Closes the rear end of a fixed tube that holds a gear motor in a stream of hot air.

- Datum: the tube's end face and axis; the hot air comes toward this face.
- Tube: 18.9 mm bore, 20.9 mm outside, in glass-filled PPS.
- A slot in the tube's top, 4.8 mm wide, starts 9.6 mm inside the end. Cool air and leads enter the tube there, so part of it must stay open.
- Above the axis, two walls 5.0 to 5.2 mm apart form a cool-air duct that runs on behind the tube. It is open below and must be closed at about 11 mm above the axis.
- A flat steel guard stands 10 mm behind the end face.
- Air up to 127 °C, no outside load.
- Never opened in service.
- 200,000 a year.

The cover has to part two air streams: hot air round the tube, cool air into it. I use the tube's own glass-filled PPS, so both grow alike with heat and the bond isn't strained.

A 4 mm spigot goes into the bore with 0.08 mm for adhesive. It leaves 5.6 mm of the slot open for air and leads.

Behind the end face the cover is a cone, 20.6 mm across at its foot and 2.4 mm at its tip. It spreads the oncoming air round the tube instead of facing it with a flat disc. Its 9.8 mm length stays 0.2 mm short of the guard.

A floor 4.9 mm wide and 1.6 mm thick, carried on a 1.4 mm rib, closes the duct from below.

The inside is hollow, with a wall of about 1.3 mm at the spigot. Nothing is undercut, so a two-plate mould makes it, fed at the cone's tip.

The model, in CadQuery:

```python
"""Rod cover."""

from math import radians, tan
import cadquery as cq

DRAFT = 0.6
SLOPE = tan(radians(DRAFT))
GLUE = 0.08  # film in a bonded seat
ROD_Z = 40
ROD_END_Z = 134.6
ROD_BORE_R = 8.5
ROD_WALL = 2
DUCT_W = 4.8
DUCT_FLOOR_Y = 10.7
COVER_L, COVER_SPIGOT, COVER_R = 9.8, 4, 10.3
GEAR_Z = ROD_Z + ROD_WALL


def turned(*points):
    """A solid of revolution about z through the points (r, z)."""
    return cq.Workplane("XZ").polyline(points).close().revolve(360, (0, 0, 0), (0, 1, 0))


def core(*points):
    """The same, filled to the axis."""
    return turned((0, points[0][1]), *points, (0, points[-1][1]))


def rod_bore_r(z):
    return ROD_BORE_R + (z - GEAR_Z) * SLOPE


seat = rod_bore_r(ROD_END_Z) - GLUE
cover = core(
    (seat - 0.3, -COVER_SPIGOT),
    (seat - 0.035, 0.5 - COVER_SPIGOT),
    (seat, 0),
    (COVER_R, 0),
    (COVER_R, 1),
    (1.2, COVER_L),
)

# the duct's floor, on a rib
floor_x = (DUCT_W + 0.1) / 2
rib_x = 1.4 / 2
duct_floor = (
    cq.Workplane("XY")
    .polyline([
        (-rib_x, 0),
        (rib_x, 0),
        (rib_x, DUCT_FLOOR_Y - 0.8),
        (floor_x, DUCT_FLOOR_Y - 0.8),
        (floor_x, DUCT_FLOOR_Y + 0.8),
        (-floor_x, DUCT_FLOOR_Y + 0.8),
        (-floor_x, DUCT_FLOOR_Y - 0.8),
        (-rib_x, DUCT_FLOOR_Y - 0.8),
    ])
    .close()
    .extrude(COVER_L, taper=DRAFT)
)

cover = cover.union(duct_floor).cut(
    core((seat - 1.3, -COVER_SPIGOT), (seat - 1.4, 1.3), (0.6, COVER_L - 1.7))
)

result = cover
```
